Two supports hold the thin end plate of a robot arm's housing above an internal bracket, so 400 are needed a year. Each fills the 20.5 mm between the bracket's upper face and the plate's underside, on a bracket land 12 mm across; an M4 screw reaches 6.5 mm into it from the bracket, and another 7.6 mm from the plate. The load is only the screws' clamping and a hand leaning on the plate, in dry clean-room air.

Both ends take an M4 screw on one axis, and the length sets the plate's height, so this is a simple turned piece. Aluminium bar of 10 mm diameter leaves 3 mm of wall round the thread and stays inside the 12 mm land.

The 3.3 mm core hole goes right through, which saves drilling two blind holes. Each end is tapped 9 mm deep. That takes the longer screw's 7.6 mm with room to spare, and leaves 2.5 mm untapped in the middle.

The outer edges are broken by 0.3 mm, so that the end faces bear flat. The piece is anodised.

CAD program (CadQuery, mm):

```python
"""Post."""

import cadquery as cq

PITCH = {2: 0.4, 2.5: 0.45, 3: 0.5, 4: 0.7, 5: 0.8, 6: 1}
EDGE = 0.3  # broken edges
HOUSING_L = 216
END_T = 1.5
END_Z = HOUSING_L - END_T
BRACKET_Z = 186
BRACKET_T = 8
POST_D, POST_L = 10, END_Z - BRACKET_Z - BRACKET_T
TAPPED = {"strip": 8.5, "link clamp": 5.3, "socket": 6, "hub": 10.5, "ring": 6.5, "cup 14": 8.5, "cup 11": 5,
          "bell": 8.2, "switch": 5.8, "block": 9, "earth": 7.5, "wrap": 5.8, "end": 7, "spline 14": 6.5, "spline 11": 8,
          "barrel": 6.5, "can": 8, "post": 9, "retainer": 5.8, "stop": 6.5, "tool": 7.5, "exhaust": 6}

post = (
    cq.Workplane("XY")
    .circle(POST_D / 2)
    .extrude(POST_L)
    .edges("%CIRCLE")
    .chamfer(EDGE)
    .faces(">Z")
    .workplane()
    .hole(4 - PITCH[4])
)
for end in (">Z", "<Z"):
    post = post.faces(end).workplane().hole(4, TAPPED["post"])  # M4

result = post
```
